Please close four screw holes in the top of an aluminium gripper block, so that iron dust and chips don't pack around the screw heads.

Each hole is 6 in diameter with a 0.3 chamfer at its mouth. Measured down from the surface, the screw head starts at 2.75 in two of the holes and at 12.75 in the other two. One part should suit all four. The nearest edge of the block is 5.06 from the hole's centre, and nothing may overhang it. Above the surface, stay under 2.

There is no load beyond knocks and robot acceleration. The block reaches about 75 °C. A fitter must be able to get the part out again to service the gears below. We use 1,600 a year.

The shallow holes set the length. A shank of 2.5 stops 0.25 above the screw head there, and the same plug serves the deep holes.

Brass C360 turns fast from bar and takes a knurl well. The shank is 6.03 with a straight knurl, so it presses into the 6 mm hole and holds without glue or thread.

A head of 8 x 1 covers the chamfered mouth and stops the plug at the right depth. Its rim stays 1.06 inside the block's edge. To remove the plug, a fitter prises under the rim; a flush plug would have to be drilled out. The rim's lower edge has a 0.4 chamfer to let the blade in, since a square edge would lie flat on the block and leave no gap; a ring 0.3 wide still bears on the block around the 6.6 mouth. Both ends have 0.3 chamfers, the lower one to start the plug in its hole. The head is faced in a second chucking.

The model, in CadQuery:

```python
"""Screw plug."""

import cadquery as cq

LEAD = 0.3  # lead-in chamfer of bores and shaft ends
TIGHT = 0.03  # interference of a made piece that is pressed in
COUNTERBORE_D = 6
PLUG_D, PLUG_T = 8, 1
PLUG_L = 2.5  # the shank has a straight knurl
PRISE = 0.4  # chamfer under the head's rim, where a blade enters to lift the plug

shank = (
    cq.Workplane("XY")
    .circle((COUNTERBORE_D + TIGHT) / 2)
    .extrude(-PLUG_L)
    .faces("<Z")
    .edges()
    .chamfer(LEAD)
)
head = (
    cq.Workplane("XY")
    .circle(PLUG_D / 2)
    .extrude(PLUG_T)
    .faces("<Z")
    .edges()
    .chamfer(PRISE)
    .faces(">Z")
    .edges()
    .chamfer(LEAD)
)
plug = shank.union(head)

result = plug
```
